A position sensor under a servo is turned by a loose plastic disc. This part joins the disc to the sensor's shaft.
- Sensor shaft: 6.33 mm, plain, pointing up, with 12.6 free above its threaded bush. Its length scatters by 1 mm either way, which the disc's own end play takes up.
- Disc: 16 across, with a slot in its lower face 3 wide and 4.5 deep. That face should lie about 1 mm above the shaft's tip. The disc must slide along its slot without pushing the shaft sideways.
- If the servo overruns, the sensor's end stops break somewhere above 0.4 N m. The joint to the shaft must slip at about 0.2 N m, without scoring it, and be adjustable for setting zero.
- Yearly need: 4,000. Indoors.

Slip, zero setting and a plain shaft all suit one radial set screw with a nylon tip. It slips at about 0.2 N m when fitted dry at 0.1 N m, and doesn't mark the shaft. Its M3 hole sits 3.5 mm up, in the middle of the grip. The wall there is (16 - 6.35) / 2 = 4.8 mm, so a 4 mm screw stays inside the outline.

The bore is blind, 6.35 across and 7 deep with a flat floor. The hub is pushed down until that floor meets the shaft's end, which sets its height without a gauge. The 1 mm of metal above puts the disc where it is wanted.

On top stands a milled tenon, 2.95 thick and 4.4 high, across the full 16 mm. It has 0.05 of play, so the disc slides freely, and the long tenon keeps the lost angle to about 0.2 degrees either way.

The load is next to nothing, so the hub is turned from 6061-T6 bar.

The model, in CadQuery:

```python
"""Coupling hub. It sits on the potentiometer's shaft, with its tenon up"""

import cadquery as cq

LEAD_IN = 0.3
POT_SHAFT_D = 6.35
COUPLING_D = 16
HUB_L, HUB_GRIP, HUB_TENON_L = 8, 7, 4.4  # the floor of its blind bore rests on the shaft's end; the disc's end play takes the scatter of that shaft's length
SLOT_W = 3
TENON_PLAY = 0.05  # the disc slides freely, since the potentiometer bears next to no side load
TENON_T = SLOT_W - TENON_PLAY
SET_SCREW_D = 3
SET_SCREW_Z = HUB_GRIP / 2


def hole(d, depth, lead=LEAD_IN):
    """The room of a hole up from z = 0, with a lead-in at its mouth."""
    return (
        cq.Workplane("XZ")
        .polyline([(0, 0), (d / 2 + lead, 0), (d / 2, lead), (d / 2, depth), (0, depth)])
        .close()
        .revolve(360, (0, 0), (0, 1))
    )


def tenon_waste(d, foot, end):
    """What is milled off a round end, d across, to leave a tenon along x."""
    return (
        cq.Workplane("XY")
        .workplane(offset=foot)
        .rarray(1, TENON_T + d, 1, 2)
        .rect(2 * d, d)
        .extrude(end - foot)
    )


length = HUB_L + HUB_TENON_L
set_screw = cq.Workplane("XZ").center(0, SET_SCREW_Z).circle(SET_SCREW_D / 2).extrude(COUPLING_D)
hub = (
    cq.Workplane("XY")
    .circle(COUPLING_D / 2)
    .extrude(length)
    .edges("%CIRCLE")
    .chamfer(0.5)
    .cut(hole(POT_SHAFT_D, HUB_GRIP))
    .cut(tenon_waste(COUPLING_D, HUB_L, length))
    .cut(set_screw)
)

result = hub
```
